An operator hangs a radio pendant on the side of a machine's mast. Its holder has a back and a floor in one bent plate; this piece adds the front and sides. Heights are from the holder's underside.
- Back and floor are 82 mm wide and 1.5 mm thick, joined by a bend of 2 mm inside radius. The floor reaches 73 mm out from the mast.
- The pendant is 68 wide, 40 deep and 146 high, and weighs 250 g. A speed knob sticks out of its front, from 105 mm up.
- The pendant is taken out upward with one hand, often in gloves.
- The tube of a handle crosses above the holder. Its underside is 229.5 mm up, and it reaches 25 mm out from the mast.
- One of the holder's screws is in the back, 93 mm up and 12 mm off the middle, and must be reached with the holder assembled.
- 150 are needed a year.

A plain U of 1.5 mm DC01 encloses the pendant. It is laser-cut, folded twice and welded to the back and floor; a quarter of a kilogram asks for nothing thicker.

Its top edge is at 100 mm, so the knob stands 5 mm above it and doesn't catch. Inside it is 79 mm wide, which leaves 11 mm beside the pendant. In front of the pendant about 27 mm is free for gloved fingers. The way out needs that room too: the pendant must rise 98.5 mm to clear the top edge, but straight up it meets the handle after 82. Lifted a little and drawn 24 mm forward, it passes in front of the tube.

The front has a notch, 44 mm wide and 16 mm deep with round corners. The thumb goes there, and so does the screwdriver: the screw at 93 mm lies behind the notch, which starts at 84.

The sides stand on the floor and butt against the back. Their lower rear corners are cut out by 2 mm, because the bend between back and floor would otherwise hold the pocket off its seat.

CAD program (build123d, mm):

```python
"""Holder pocket."""

import math
from build123d import *

T_COVER = 1.52
R_THIN = 2
HOLDER_W = 82
HOLDER_DEEP = 73
POCKET_H = 100
HOLDER_NOTCH = (44, 16)
CUT = Mode.SUBTRACT


def sin(degrees):
    return math.sin(math.radians(degrees))


def cos(degrees):
    return math.cos(math.radians(degrees))


def rect(x0, x1, y0, y1, r=0):
    return [(x0, y0, r), (x1, y0, r), (x1, y1, r), (x0, y1, r)]


def outline(corners, plane=Plane.XY):
    """A sketch through corners (x, y) or (x, y, radius)."""
    with BuildSketch(plane) as sketch:
        with BuildLine():
            Polyline([c[:2] for c in corners], close=True)
        make_face()
        for x, y, r in (c for c in corners if c[2:] and c[2]):
            fillet(sketch.vertices().sort_by_distance((x, y, 0))[0], r)
    return sketch.sketch


def slab(corners, thickness, plane=Plane.XY, mode=Mode.ADD):
    """Extrudes an outline from its plane."""
    extrude(outline(corners, plane), thickness, dir=plane.z_dir, mode=mode)


def block(x0, x1, y0, y1, z0, z1, mode=Mode.ADD):
    with Locations(((x0 + x1) / 2, (y0 + y1) / 2, (z0 + z1) / 2)):
        Box(abs(x1 - x0), abs(y1 - y0), abs(z1 - z0), mode=mode)


def fold(plane, middle, heading, width, angle, t, r):
    """Adds a bend to the edge of a sheet that lies on the plane, and gives the plane of the flange: x along the bend, y away from it."""
    out = plane.x_dir * cos(heading) + plane.y_dir * sin(heading)
    start, along = plane.from_local_coords(middle), out.cross(plane.z_dir)
    centre = start + plane.z_dir * (t + r if angle > 0 else -r)
    axis = Axis(centre, along if angle > 0 else -along)
    revolve(outline(rect(-width / 2, width / 2, 0, t), Plane(start, along, -out)), axis, abs(angle))
    return Plane(centre + (start - centre).rotate(axis, abs(angle)), along, plane.z_dir.rotate(axis, abs(angle)))


def channel(plane, half, height, depth, t, r):
    """An upright U of sheet: its web lies on the plane, half to each side; its legs reach depth along the normal."""
    flat = half - r - t
    slab(rect(-flat, flat, 0, height), t, plane)
    for side, heading in ((1, 0), (-1, 180)):
        leg = fold(plane, (side * flat, height / 2), heading, height, 90, t, r)
        slab(rect(-height / 2, height / 2, 0, depth - r - t), t, leg)


front, high = Plane((0, -HOLDER_DEEP, T_COVER), (-1, 0, 0), (0, 1, 0)), POCKET_H - T_COVER
with BuildPart() as pocket:
    channel(front, HOLDER_W / 2, high, HOLDER_DEEP - T_COVER, T_COVER, R_THIN)
    slab(rect(-HOLDER_NOTCH[0] / 2, HOLDER_NOTCH[0] / 2, high - HOLDER_NOTCH[1], high + HOLDER_NOTCH[1], 12), T_COVER, front, CUT)  # thumb notch
    block(-HOLDER_W, HOLDER_W, -T_COVER - R_THIN, 0, 0, T_COVER + R_THIN, CUT)  # clears the bend of the back

result = pocket.part
```
